Laboratory staff change the glass syringe of our sampler themselves. One screw, turned by finger, must hold the eye of its plunger to the pump's drive pin.

Start from the eye's front face. The eye is 8 mm across and 7 mm long, with a 4.1 mm hole; directly behind it the pin has an M4 thread 8 mm deep. In front there are 7 mm before the screw would stand out of the housing. The plunger pushes and pulls across the screw with up to 175 N, at the eye's middle. Saline drips are normal. Plan for 400 a year.

It has to be gripped by fingers in a small space, so the head is 8 mm across, as wide as the eye, and 6 mm high. That keeps it 1 mm inside the housing. Its rim is knurled and both edges are chamfered.

The shank is 13 mm long: 7 mm through the eye and 6 mm into the pin, which leaves 2 mm of thread free, so the screw clamps before it bottoms. A 3 mm undercut below the head lets the thread run out and the head sit flat.

Finger torque gives little friction, so the screw must take the side load. At 175 N and 3.5 mm, bending in the M4 core reaches about 200 MPa, close to what soft 303 bears. That steel yields at about 190 to 240 MPa, which leaves next to no margin and makes this the weakest piece in the line, though also the easiest to replace. It also pits where saline dries on it. The screw is therefore made of cold-drawn 316 with a proof stress of at least 450 MPa, 2.2 times the bending stress. It is turned, threaded and knurled from that bar.

The model, in CadQuery:

```python
"""Plunger screw, of cold-drawn 316 with a proof stress of at least 450 MPa. Its thread and its knurl are drawn as plain cylinders."""

import cadquery as cq

EYE_L = 7
THUMB_D = 8
THUMB_H = 6


def revolved(outline):
    """Turns an outline of (diameter, z) about the z axis."""
    return (
        cq.Workplane("XZ")
        .polyline([(d / 2, z) for d, z in outline])
        .close()
        .revolve(360, (0, 0), (0, 1))
    )


head_d = THUMB_D
head_h = THUMB_H
length = EYE_L + 6

screw = revolved([
    (0, -length), (3, -length), (4, 0.5 - length), (4, -1.5), (3, -1.5), (3, 0),
    (head_d - 1, 0), (head_d, 0.5), (head_d, head_h - 0.5), (head_d - 1, head_h), (0, head_h),
])

result = screw
```
